The hub joins an ATV wheel to the driven axle of an outdoor robot. Datum: the outer end of a 32 mm steel sleeve that is held on the axle, z outward.

- Axle: 25 mm, ending at z = 32, with an 8 x 7 x 32 mm parallel key from z = 0.
- An M12 end screw clamps the hub against the sleeve. Its 35 mm washer, lock washer and head stack 14.5 mm high, and a socket spanner must reach it.
- The rim's disc seats at z = 46: 90 mm centre bore, four M10 on a 110 mm circle, lock nuts behind. The rim is 152 mm inside.
- An 89 mm cover, held by four M3 on a 54 mm circle, closes the middle.
- Peak torque 150 N m; wheel load 450 N standing.
- Mud, water and road salt. 240 a year.

At 150 N m the key presses with 150 / 0.0125 = 12 kN on about 3 x 32 mm of keyway, or 125 MPa. C45 carries that with margin, and zinc protects it from salt.

The hub is a 60 mm barrel with a 132 x 10 mm flange, which fits inside the rim and leaves room for the lock nuts. A 3 mm pilot of 89.8 mm centres the wheel, so the bolts only clamp. Wheel face, pilot and bore are turned in one chucking, so the wheel runs true.

The bore ends at z = 33, 1 mm past the axle, so the screw clamps the hub and not the shaft's end. A recess 44 mm wide and 16 mm deep takes the screw stack and a spanner, and lets the cover lie flat. The keyway is broached and the screw holes are drilled on the mill.

The model, in CadQuery:

```python
"""Hub. Takes an ATV rim with four M10 on a 110 circle."""

from math import cos, radians, sin
import cadquery as cq

M3 = 3
M10_HOLE = 10.5
TRACK = 640
WHEEL_S = TRACK / 2
WHEEL_PCD, WHEEL_BORE = 110, 90
HOUSING_S = 184
LIP_T = 3
AXLE_D = 25
BEARING_W = 18
BEARING_SPAN = 57
BEARING_S = HOUSING_S + LIP_T
CLIP_S = BEARING_S + BEARING_SPAN + BEARING_W
SLEEVE_L = 12
HUB_S = CLIP_S + SLEEVE_L
HUB_L, HUB_D, HUB_FLANGE_D, HUB_FLANGE_T, PILOT_H, PILOT_D = WHEEL_S - HUB_S, 60, 132, 10, 3, WHEEL_BORE - 0.2
RECESS_D, RECESS_DEPTH = 44, 16  # room for the axle screw and its socket
CAP_PCD = 54
CAP_THREAD = 7
KEY_W = 8
KEYWAY_TO = 15.8
KEY_PLAY = 0.01
EDGE = 0.5  # lead-in chamfer


def polar(r, angle):
    return r * cos(radians(angle)), r * sin(radians(angle))


def circle_of(pcd, first=0):
    """Four places on a bolt circle."""
    return [polar(pcd / 2, first + 90 * k) for k in range(4)]


HUB_TOP, HUB_BACK = HUB_L + PILOT_H, HUB_L - HUB_FLANGE_T
HUB_OUTSIDE = [(HUB_D / 2 - 1, 0), (HUB_D / 2, 1), (HUB_D / 2, HUB_BACK), (HUB_FLANGE_D / 2 - EDGE, HUB_BACK),
               (HUB_FLANGE_D / 2, HUB_BACK + EDGE), (HUB_FLANGE_D / 2, HUB_L - EDGE), (HUB_FLANGE_D / 2 - EDGE, HUB_L),
               (PILOT_D / 2, HUB_L), (PILOT_D / 2, HUB_TOP - EDGE), (PILOT_D / 2 - EDGE, HUB_TOP)]
HUB_INSIDE = [(RECESS_D / 2 + EDGE, HUB_TOP), (RECESS_D / 2, HUB_TOP - EDGE), (RECESS_D / 2, HUB_TOP - RECESS_DEPTH),
              (AXLE_D / 2, HUB_TOP - RECESS_DEPTH), (AXLE_D / 2, EDGE), (AXLE_D / 2 + EDGE, 0)]
CAP_CORE, CAP_HOLE_DEPTH = 2.5, CAP_THREAD + 2

keyway = cq.Workplane("XY").box(KEYWAY_TO, KEY_W + KEY_PLAY, HUB_TOP, centered=(False, True, False))

hub = (
    cq.Workplane("XZ")
    .polyline(HUB_OUTSIDE + HUB_INSIDE)
    .close()
    .revolve(360, (0, 0, 0), (0, 1, 0))
    .cut(keyway)
    .faces(">Z")
    .workplane(origin=(0, 0, HUB_TOP))
    .pushPoints(circle_of(WHEEL_PCD))
    .hole(M10_HOLE)
    .pushPoints(circle_of(CAP_PCD))
    .hole(M3, CAP_THREAD)
    .pushPoints(circle_of(CAP_PCD))
    .hole(CAP_CORE, CAP_HOLE_DEPTH)
)

result = hub
```
